Design the base of a 62 kg robot arm. It stands on a table and carries the turning drive. Datum: turning axis at table level, x forward, z up.

- Table: four M12 on a 160 mm square.
- Reducer: body Ø140, seated at z 221; flange Ø175 above, twelve M6 on Ø158. The turntable turns above z 249.
- Servo motor: upright, 80 mm square, 138 long, axis at x -149, top face at z 146. Its plate takes four M5 at ±15, ±49 from that axis. The belt runs above.
- Cable trunk: from a post on two M4 at (-108, ±22), floor at z 12, through one wide bend and up the axis.
- Socket plate: 140 x 176 at x -260, six M4 at y ±63 and z 22, 102 and 182.
- Optional stop posts: M10 at (-86, ±56), seated at z 195.

The drives give 802 N m tilting and 738 N m turning. Motor and cables need access from above. We build 600 a year.

The base has to be a stiff column and a hollow motor box in one, so it is a cored A356 sand casting, machined and painted.

- **Column:** Ø176 at the bottom and Ø184 at the top, with 8 mm walls, thinned to about 3.5 round the reducer's flange. That leaves about Ø160 inside for the trunk's bend.
- **Box:** 7 mm side walls behind the column, open at the top for motor and cables and at the rear for the sockets. Two ledges inside carry the motor plate.
- **Neck:** the box narrows to 132 mm beside the rear floor bolts, because their Ø26 washer seats begin 67 mm from the middle.
- **Foot:** 200 mm square and 17 thick. Tilting toward a corner loads one bolt with 802 / (0.160 × √2) = 3.5 kN.
- **Casting:** the pattern parts on the middle plane. Bosses thicken the floor and roof only where threads need depth.
- **Machining:** sole, column top, reducer seat and bore are cut. The seat at z 221 lies parallel to the sole, so the turning axis stands square to the table. A machined face 100 wide in front aligns the arm.
- **Lifting:** an M8 thread on each side takes a lifting eye at z 141, but most of the arm's weight lies higher. Hung from these two alone, the arm tips over, so it is lifted on three slings: the third, drawn taut round the upper arm, holds it upright. A spreader bar keeps the other two off the shoulder's covers, and a label on the pad above the right eye shows all three.

CAD program (CadQuery, mm):

```python
"""Base."""

import math
import cadquery as cq

STOCK, DRAFT, LEAD_IN = 2, 1.2, 0.5
PITCH = {4: 0.7, 5: 0.8, 6: 1, 8: 1.25, 10: 1.5}
REDUCER_OD, REDUCER_PCD, REDUCER_N, REDUCER_M, REDUCER_BODY = 175, 158, 12, 6, 140
REDUCER_SEAT = 30  # measured back from the output face
BELT_PITCH, BELT_SMALL, BELT_LARGE, BELT_LENGTH = 5, 30, 54, 510
LARGE_PLATE, LARGE_SLOTS = 58, [(x, y) for x in (-15, 15) for y in (-49, 49)]
ZERO_PIN = 4
ZERO_MARK = 240.5  # a hole on each side of the seam, for a gauge with two pins
FOOT, FOOT_HEIGHT, FOOT_BOLTS, FOOT_HOLE, FOOT_CORNER = 200, 17, 160, 13.5, 10  # four M12 on a 160 square
WASHER_SEAT, WASHER_SEAT_Z = 26, 15.5  # for ISO 7089 washers, size 12
DATUM_X, DATUM_WIDTH = 104, 100
COLUMN_LOW, COLUMN_HIGH, COLUMN_TOP, COLUMN_WALL, J1_Z = 88, 92, 246, 8, 251
LIFT_BOSS, LIFT_Y, LIFT_Z = 26, 97, 141  # below the arm's centre of gravity: a third sling, round the upper arm, holds it upright
LABEL_PAD, LABEL_Y = (-20, 20, 165, 203), 94.5  # for the label that shows the three slings
BOX_REAR, BOX_HALF, BOX_TOP, BOX_WALL, BASE_FLOOR = -260, 72, 195, 6, 12
BOX_FRONT, NECK_HALF = -94, 66  # the box narrows where it passes the rear floor bolts
J1_STOP_POSTS = [(-86, -56), (-86, 56)]  # M10 for the posts of the optional J1 stop
LID_FRONT, LID_WINDOW = -96, (-242, -103, 61)
LID_SCREWS = [(x, y) for x in (-246, -175, -104) for y in (-66, 66)]
PANEL_WINDOW = (30, 176, 56)
PANEL_SCREWS = [(y, z) for y in (-63, 63) for z in (22, 102, 182)]
POST_HOLES = [(-108, -22), (-108, 22)]  # under the lid: with the J1 motor out, the post unscrews and the trunk stays tied to it
J1_MOTOR_Z = 146


def centres():
    """The distance between the pulleys that the belt's length gives."""
    r1, r2 = (teeth * BELT_PITCH / (2 * math.pi) for teeth in (BELT_SMALL, BELT_LARGE))
    c = BELT_LENGTH / 3
    for _ in range(20):
        a = math.asin((r1 - r2) / c)
        c = (BELT_LENGTH - r1 * (math.pi + 2 * a) - r2 * (math.pi - 2 * a)) / (2 * math.cos(a))
    return c


def oblong(x0, x1, y0, y1, r, grow=0):
    """A rectangle with round corners."""
    return (
        cq.Sketch()
        .push([((x0 + x1) / 2, (y0 + y1) / 2)])
        .rect(x1 - x0 + 2 * grow, y1 - y0 + 2 * grow)
        .reset()
        .vertices()
        .fillet(r + grow)
    )


def prism(sketch, z0, z1):
    return cq.Workplane("XY", origin=(0, 0, z0)).placeSketch(sketch).extrude(z1 - z0)


def block(x0, x1, y0, y1, z0, z1):
    return cq.Workplane("XY", origin=(x0, y0, z0)).box(x1 - x0, y1 - y0, z1 - z0, centered=False)


def turned(points):
    """Points (r, z) swung about z."""
    return cq.Workplane("XZ").polyline(points).close().revolve(360, (0, 0, 0), (0, 1, 0))


def swell(half):
    return half * math.tan(math.radians(DRAFT))


def lens(x0, x1, z0, z1, r, half, edge=0):
    """A side view that holds at y = +-half, and swells by its draft to the parting at y = 0."""
    one = cq.Workplane("XZ").placeSketch(oblong(x0, x1, z0, z1, r, swell(half))).extrude(half, taper=DRAFT)
    if edge:
        one = one.faces("<Y").edges().fillet(edge)
    return one.union(one.mirror("XZ"))


def point_of(d):
    return d / 2 * math.tan(math.radians(20))


def sunk(places, profile):
    """A turned cutter at each place on a workplane."""
    tool = turned(profile).val()
    return places.eachpoint(lambda place: tool.moved(place), True)


def drilled(places, d, depth):
    return sunk(places, [(0, -depth - point_of(d)), (d / 2, -depth), (d / 2, 1), (0, 1)])


def tapped(places, m, depth):
    d, deep = round(m - PITCH[m] + 0.01, 1), depth + 2 * PITCH[m]
    return sunk(places, [(0, -deep - point_of(d)), (d / 2, -deep), (d / 2, -depth), (m / 2, -depth), (m / 2, 1), (0, 1)])


def base_skin():
    column = (
        cq.Workplane("YZ")
        .moveTo(COLUMN_LOW + 9, FOOT_HEIGHT + 3)
        .lineTo(COLUMN_LOW + 9, 5)
        .lineTo(0, 5)
        .lineTo(0, COLUMN_TOP + 6)
        .lineTo(COLUMN_HIGH, COLUMN_TOP + 6)
        .lineTo(COLUMN_LOW, FOOT_HEIGHT + 11)
        .radiusArc((COLUMN_LOW + 9, FOOT_HEIGHT + 3), -11)
        .close()
        .revolve(360, (0, 0, 0), (0, 1, 0))
    )
    foot = lens(-FOOT / 2, FOOT / 2, -8, FOOT_HEIGHT, 2, FOOT / 2).intersect(
        prism(oblong(-FOOT / 2 - 3, FOOT / 2 + 3, -FOOT / 2 - 1, FOOT / 2 + 1, FOOT_CORNER + 5), -20, 40)
    )
    label_pad = (
        cq.Workplane("XZ", origin=(0, 12 - LABEL_Y, 0))
        .placeSketch(oblong(*LABEL_PAD, 3, 0.4))
        .extrude(12, taper=2)
        .faces("<Y")
        .edges()
        .fillet(1)
    )
    lift_boss = (
        cq.Workplane("XZ")
        .center(0, LIFT_Z)
        .circle(LIFT_BOSS / 2 + swell(LIFT_Y))
        .extrude(LIFT_Y, taper=DRAFT)
        .faces("<Y")
        .edges()
        .fillet(2)
    )
    return (
        column.union(foot)
        .union(lens(80, DATUM_X + STOCK, -7, FOOT_HEIGHT - 3, 1, DATUM_WIDTH / 2))
        .union(lens(BOX_REAR - STOCK, BOX_FRONT, -9, BOX_TOP + STOCK, 5, BOX_HALF + 1, edge=3))
        .union(lens(BOX_FRONT - 20, -30, -8.5, BOX_TOP + STOCK + 0.5, 5, NECK_HALF, edge=2))
        .union(label_pad)
        .union(lift_boss)
        .union(lift_boss.mirror("XZ", (0, 0, 0)))
    )


def base_room():
    inside, neck, motor_x = BOX_HALF - BOX_WALL, NECK_HALF - BOX_WALL, -centres()
    bore, ledge = REDUCER_BODY / 2 - 3, J1_Z - REDUCER_SEAT
    room = block(BOX_REAR + 10, BOX_FRONT - BOX_WALL, -inside, inside, BOX_WALL, BOX_TOP - 11).edges().fillet(4)
    room = room.union(block(BOX_REAR + 10, -40, -neck, neck, BOX_WALL, BOX_TOP - 11).edges().fillet(4))

    # bosses for the J1 stop, the motor plate and the cable post, and the column's floor
    room = room.cut(
        cq.Workplane("XY", origin=(0, 0, BOX_TOP - 24))
        .pushPoints([(x, 1.1 * y) for x, y in J1_STOP_POSTS])
        .slot2D(0.2 * J1_STOP_POSTS[1][1] + 20, 20, 90)
        .extrude(24)
    )
    for y in (-60, 60):
        room = room.cut(prism(oblong(motor_x - 28, motor_x + 28, y - 17, y + 17, 4), J1_MOTOR_Z - 10, J1_MOTOR_Z + STOCK))
    room = room.cut(cq.Workplane("XY").circle(COLUMN_LOW).extrude(BASE_FLOOR))
    room = room.cut(
        cq.Workplane("XY")
        .pushPoints([(x + 15, y) for x, y in POST_HOLES])
        .slot2D(30 + 14, 14)
        .extrude(BASE_FLOOR)
    )

    column = turned([
        (0, BASE_FLOOR),
        (COLUMN_LOW - COLUMN_WALL, BASE_FLOOR),
        (COLUMN_HIGH - COLUMN_WALL - 1, ledge - 24),
        (bore, ledge - 16),
        (0, ledge - 16),
    ]).faces("<Z").edges().fillet(14)
    x0, x1, half = LID_WINDOW
    lid_window = prism(oblong(x0, x1, -half, half, 8), BOX_TOP - 20, BOX_TOP + 10)
    z0, z1, half = PANEL_WINDOW
    panel_window = (
        cq.Workplane("YZ", origin=(BOX_REAR - 10, 0, 0))
        .placeSketch(oblong(-half, half, z0, z1, 6))
        .extrude(30)
    )
    return room.union(column).union(lid_window).union(panel_window)


def up(z):
    return cq.Workplane("XY", origin=(0, 0, z))


# sole, column top, socket plate face and reference face
base = base_skin().intersect(block(BOX_REAR, DATUM_X, -FOOT, FOOT, 0, COLUMN_TOP))
base = base.cut(base_room())

# lid face
base = base.cut(block(BOX_REAR - 10, LID_FRONT + 1, -BOX_HALF - 4, BOX_HALF + 4, BOX_TOP, BOX_TOP + 6))

# floor bolts and washer seats
base = (
    base.copyWorkplane(up(WASHER_SEAT_Z + 3))
    .rect(FOOT_BOLTS, FOOT_BOLTS, forConstruction=True)
    .vertices()
    .cboreHole(FOOT_HOLE, WASHER_SEAT, 3)
)

# cable post
base = base.copyWorkplane(up(BASE_FLOOR + 2)).pushPoints(POST_HOLES).hole(4)

# J1 flange room and reducer bore, a fine bore with a lead-in
seat_z, body_r, flange_r = J1_Z - REDUCER_SEAT, REDUCER_BODY / 2, (REDUCER_OD + 1) / 2
base = base.cut(turned([
    (0, seat_z - 20),
    (body_r, seat_z - 20),
    (body_r, seat_z - LEAD_IN),
    (body_r + LEAD_IN, seat_z),
    (flange_r, seat_z),
    (flange_r, COLUMN_TOP + 1),
    (0, COLUMN_TOP + 1),
]))
base = base.cut(tapped(up(seat_z).polarArray(REDUCER_PCD / 2, 180 / REDUCER_N, 360, REDUCER_N), REDUCER_M, 12.6))

# motor plate seat and screws
motor_x = -centres()
base = base.cut(prism(
    oblong(motor_x - 40, motor_x + 40, -LARGE_PLATE - 1, LARGE_PLATE + 1, 10), J1_MOTOR_Z, J1_MOTOR_Z + STOCK + 1
))
base = base.cut(tapped(up(J1_MOTOR_Z).pushPoints([(motor_x + x, y) for x, y in LARGE_SLOTS]), 5, 11.6))

# lid screws
base = base.cut(tapped(up(BOX_TOP).pushPoints(LID_SCREWS), 4, 7.6))

# J1 stop seats and posts
base = base.cut(up(BOX_TOP).pushPoints(J1_STOP_POSTS).circle(17 / 2).extrude(4))
base = base.cut(tapped(up(BOX_TOP).pushPoints(J1_STOP_POSTS), 10, 15))

# J1 zero mark
base = base.cut(drilled(cq.Workplane("YZ", origin=(COLUMN_HIGH, 0, ZERO_MARK)), ZERO_PIN, 2.2))

# socket plate screws
rear = cq.Plane(origin=(BOX_REAR, 0, 0), xDir=(0, -1, 0), normal=(-1, 0, 0))
base = base.cut(tapped(cq.Workplane(rear).pushPoints(PANEL_SCREWS), 4, 7.6))

# lifting eyes
for plane, y in (("XZ", -LIFT_Y), ("ZX", LIFT_Y)):
    base = base.cut(tapped(cq.Workplane(plane, origin=(0, y, LIFT_Z)), 8, 18))

result = base
```
